Closing the underside of a 0.85 kg mains-driven centrifuge, this piece keeps fingers from live parts, lets in about 0.9 l/s of cooling air and carries the protective earth. Its datum is its centre: above it stands a housing rim 114 mm square with 10 mm corner radii, with four 2.9 mm screws at x, y ±43 that also hold rubber feet 19 mm across; a 58 mm fan turns on the centre, 1.8 mm above it, and a live coil lies over x 22 to 48, y ±19, where there are to be no openings, though IEC 61010-1 allows small ones in a metal bottom. An M4 earth stud belongs at x -42, y -10, the bench may be wet with ethanol, and 10,000 a year are made.

Earth, fire and stiffness all point to metal: 1.5 mm DC01 steel, stamped in one stroke and powder coated, with the earth point left bare. It weighs about 150 g and keeps the unit's weight low.

The outline matches the housing's rim. The screw holes are 3.4 mm, and the 4 mm hole takes the stud as a press fit.

Air enters through 85 holes of 2 mm, 267 mm² in all, so 0.9 l/s passes at about 3.4 m/s. Small holes keep fingers out. They stand in a triangular pattern at 4.3 mm pitch, which leaves webs of 2.3 mm, wider than the sheet is thick, so the die can pierce them cleanly. The field lies within 21 mm of the centre: under the fan's middle, and just short of the coil at 22 mm.

The part in FreeCAD (millimetres):

```python
"""Base plate."""

import FreeCAD as App
import Part
from FreeCAD import Vector
from math import hypot, radians, sin

FOOT_PITCH = 86
PLATE_T = 1.5
M3_CLEAR = 3.4
VENT_D, VENT_PITCH, VENT_FIELD_R = 2, 4.3, 20  # air inlet under the fan, holes to IEC 61010-1, none under the coil
STUD_D = 4
STUD_AT = (-42, -10)
WIDTH = 114
CORNER_R = 10
CORNERS = [(x * FOOT_PITCH / 2, y * FOOT_PITCH / 2) for x in (-1, 1) for y in (-1, 1)]
VENT_GRID = [((i + j % 2 / 2) * VENT_PITCH, j * VENT_PITCH * sin(radians(60))) for i in range(-6, 7) for j in range(-6, 7)]
VENT_PLACES = [at for at in VENT_GRID if hypot(*at) < VENT_FIELD_R]

plate = Part.makeBox(WIDTH, WIDTH, PLATE_T, Vector(-WIDTH / 2, -WIDTH / 2, 0))
upright = [e for e in plate.Edges if abs(e.CenterOfMass.z - PLATE_T / 2) < 1e-6]
plate = plate.makeFillet(CORNER_R, upright)

holes = [Part.makeCylinder(M3_CLEAR / 2, PLATE_T + 2, Vector(x, y, -1)) for x, y in CORNERS]
holes.append(Part.makeCylinder(STUD_D / 2, PLATE_T + 2, Vector(*STUD_AT, -1)))
holes += [Part.makeCylinder(VENT_D / 2, PLATE_T + 2, Vector(x, y, -1)) for x, y in VENT_PLACES]

result = plate.cut(holes)
Part.show(result)
```
